Seven thin cables and tubes, 22 mm wide side by side, must cross a toothed pulley and its belt inside a robot's arm link without touching them. Design what carries them.

Origin: shoulder axis, on the link's underside; x runs along the link. The pulley has a 57 mm radius and its teeth end at z = 26.5. The belt's edge is at 26.75. The lid's inner face is at 34.5, and the tallest line is 3.2 mm thick. A post in the link, its top at z = 27.5, has M3 threads at (86, −28.5) and (97, −28.5). An earth lug, 8 mm across, is screwed to the same post at (75, −28.5) and must stay free.

The lines lie between y = −20 and y = 2 from x = 60 to x = 105; nearer the shaft they swing up to 9 mm towards +y. A plastic saddle, held by the outer M3 screw, keeps them in place; they slide and twist a little as the arm moves. A belt lock at y above 6.5 must stay free. Quantity: 300 a year.

There are 7.75 mm between belt and lid, and the lines with their saddle need most of it. A flat sheet is the thinnest shelf, so I cut one from 1.5 mm 5052 by laser.

It lies on the post, 0.75 mm over the belt, and leaves 5.5 mm under the lid. It is 26 mm wide, from y = −22.5 to 3.5, which is 3 mm short of the belt lock. An ear to one side reaches the post's two screws; two of them keep it from swinging.

The free end reaches in to x = 40, well over the pulley's body, so that no line can drop into the teeth. It overhangs the nearer screw by 46 mm. Pressed with 5 N there, it bends 5 × 46³ / (3 × 70,000 × 7.3) = 0.3 mm, less than the gap.

The edges are tumbled round, because the lines slide over them.

The model, in FreeCAD:

```python
"""Cable bridge. Carries the harness over the shoulder pulley's teeth and the belt.
x and y are the link's; z = 0 is the sheet's underside, which lies on the post at the link's z = 27.5."""

import FreeCAD as App
import Part
from FreeCAD import Vector

CLEAR = {2: 2.4, 3: 3.4, 4: 4.5, 5: 5.5, 6: 6.6}
LOWER_POST = dict(z=27.5, y=-28.5, earth=75, screws=(86, 97))
SHELF_T, BRIDGE_FROM, BRIDGE_TO, BRIDGE_LANES = 1.5, 40, 110, (-22.5, 3.5)


def shape(corners, thickness):
    """A plate through corners (u, v, radius)."""
    points = [Vector(u, v, 0) for u, v, radius in corners]
    plate = Part.Face(Part.makePolygon(points + points[:1])).extrude(Vector(0, 0, thickness))
    for u, v, radius in corners:
        middle = Vector(u, v, thickness / 2)
        plate = plate.makeFillet(radius, [e for e in plate.Edges if e.CenterOfMass.distanceToPoint(middle) < 1e-3])
    return plate


(near, far), ear, (first, last) = BRIDGE_LANES, LOWER_POST["y"] - 5, LOWER_POST["screws"]
bridge = shape([(BRIDGE_FROM, far, 4), (BRIDGE_FROM, near, 4), (first - 5, near, 2), (first - 5, ear, 2), (BRIDGE_TO, ear, 4), (BRIDGE_TO, far, 4)], SHELF_T)
for x in (first, last):
    bridge = bridge.cut(Part.makeCylinder(CLEAR[3] / 2, SHELF_T, Vector(x, LOWER_POST["y"], 0)))

result = bridge
Part.show(result)
```
